This tube carries a sensor's shaft and is also what the ship's clamp holds. Measure from its front mouth.

- Clamp: 38 h8, from 0 to 40 mm.
- Shaft seal 10 x 22 x 7, in the mouth.
- Wave spring, 19 to 23.7 mm across, in 3 mm of room; then a shim 25.9 x 1, which a hard pull may move 0.2 mm before it must stop.
- Two 26 x 8 bearings at 13 to 21 and 37 to 45 mm, sliding in from behind, then a DIN 472 circlip.
- A flange with a 38.02 mm bore, from 40 to 49 mm. Its rear has eight M3 threads on a 44 mm circle, four from 20° and four from 45°, and a 3 mm dowel at 70°, seen from behind.
- Board spacers stand on the neck's rear face, at 52 mm. A part with a 48.6 mm square window, its corners rounded to a radius of 18.5 mm, must pass over that end.

The bearings press with 688 N at the front and 438 N the other way at the rear; 70 N acts along the axis. Salt spray outside. 300 a year.

Bearings and clamp must share one axis, so I turn the 26 mm bore and the 38 h8 seat in one chucking, from 6061 bar, then anodise. The wall between them is 6 mm. The front bearing presses with 688 / (26 × 8) = 3.3 MPa, which aluminium carries easily.

From behind, the bore steps down to 24 mm for the spring. That step lies 0.2 mm ahead of the shim and is its stop. An 18 mm throat gives the spring its seat, and a 22 mm pocket, 7.5 deep, takes the seal.

A collar 50 mm across and 3 mm thick bears on the flange's rear, so a pull on the neck's front seats it harder. Four flats, 48.2 apart, let the window pass with 0.2 mm a side. The collar has clearance holes for the M3 threads and the dowel.

An O-ring groove about 1.1 deep squeezes a 1.5 mm cord in the flange's bore. Where it overlaps the circlip's groove, 4.25 mm of wall remains.

The model, in CadQuery:

```python
"""Neck. Z = 0 is the flange's front face, 40 mm behind the mouth; Z runs to the rear."""

import math
import cadquery as cq

FLANGE_T = 9
LEAD_IN = 0.5
CLEAR = {3: 3.4, 4: 4.5}
WINDOW_W = 48.6
NECK_D, NECK_FIT, NECK_L, NECK_CHAMFER = 38, 0.03, 40, 0.8
COLLAR_D, COLLAR_T, COLLAR_FLATS, COLLAR_PCD = 50, 3, WINDOW_W - 0.4, 44
COLLAR_X = FLANGE_T + COLLAR_T
SCREW_ANGLE, SPACER_ANGLE, DOWEL_ANGLE = 20, 45, 70
DOWEL_D = 3
DOWEL_PLAY = 0.2
RING_GROOVE_W = 2
RING_GROOVE_DEPTH = 1.15
NECK_RING_X = FLANGE_T / 2
SEAL_LEAD, SEAL_LEAD_ANGLE = 1, 30
SEAL_LEAD_R = SEAL_LEAD * math.tan(math.radians(SEAL_LEAD_ANGLE))
BEARING_D = 26
BEARING_W = 8
BEARING_SPAN = 24
REAR_BEARING_X = -3
FRONT_BEARING_X = REAR_BEARING_X - BEARING_SPAN
CLIP_X = REAR_BEARING_X + BEARING_W
BORE_CLIP_T, BORE_GROOVE_D, BORE_GROOVE_W = 1.2, 27.2, 1.3
SHIM_T = 1
SHIM_X = FRONT_BEARING_X - SHIM_T
WAVE_ROOM = 3
STOP_X, STOP_D = SHIM_X - 0.2, 24  # a harder pull brings the shim onto this shoulder
BORE_FLOOR_X, THROAT_D = SHIM_X - WAVE_ROOM, 18
SEAL_D = 22
SEAL_DEPTH = 7.5
SEAL_FLOOR_X = SEAL_DEPTH - NECK_L


def on_collar(angle, count=4):
    """Places on the collar's pitch circle."""
    turns = [math.radians(angle + k * 360 / count) for k in range(count)]
    return [(COLLAR_PCD / 2 * math.cos(t), COLLAR_PCD / 2 * math.sin(t)) for t in turns]


COLLAR_HOLES, SPACER_HOLES, DOWEL_AT = on_collar(SCREW_ANGLE), on_collar(SPACER_ANGLE), on_collar(DOWEL_ANGLE)[0]


def half_section(*corners):
    """Half the section of a round piece about Z, from (diameter, z) corners."""
    return cq.Workplane("XZ").polyline([(d / 2, z) for d, z in corners]).close()


seat, front = NECK_D - NECK_FIT, -NECK_L
neck = half_section(
    (SEAL_D + 2 * SEAL_LEAD_R, front), (seat - 2 * NECK_CHAMFER, front), (seat, front + NECK_CHAMFER), (seat, FLANGE_T),
    (COLLAR_D, FLANGE_T), (COLLAR_D, COLLAR_X - LEAD_IN), (COLLAR_D - 2 * LEAD_IN, COLLAR_X),
    (BEARING_D + 2 * SEAL_LEAD_R, COLLAR_X), (BEARING_D, COLLAR_X - SEAL_LEAD), (BEARING_D, STOP_X), (STOP_D, STOP_X),
    (STOP_D, BORE_FLOOR_X), (THROAT_D, BORE_FLOOR_X), (THROAT_D, SEAL_FLOOR_X), (SEAL_D, SEAL_FLOOR_X),
    (SEAL_D, front + SEAL_LEAD),
).revolve(360, (0, 0), (0, 1))

# O-ring groove
neck = neck.cut(
    cq.Workplane("XY").workplane(offset=NECK_RING_X)
    .circle(COLLAR_D / 2).circle(NECK_D / 2 - RING_GROOVE_DEPTH)
    .extrude(RING_GROOVE_W / 2, both=True)
)

# DIN 472 groove
neck = neck.cut(
    cq.Workplane("XY").workplane(offset=CLIP_X + BORE_CLIP_T)
    .circle(BORE_GROOVE_D / 2).extrude(-BORE_GROOVE_W)
)

# four flats let the 48.6 mm window pass
neck = neck.intersect(
    cq.Workplane("XY").workplane(offset=front)
    .rect(COLLAR_FLATS, COLLAR_FLATS).extrude(NECK_L + COLLAR_X)
)

neck = neck.cut(
    cq.Workplane("XY").workplane(offset=FLANGE_T)
    .pushPoints(COLLAR_HOLES + SPACER_HOLES).circle(CLEAR[3] / 2)
    .extrude(COLLAR_T)
)
neck = neck.cut(
    cq.Workplane("XY").workplane(offset=FLANGE_T)
    .pushPoints([DOWEL_AT]).circle((DOWEL_D + DOWEL_PLAY) / 2)
    .extrude(COLLAR_T)
)

result = neck
```
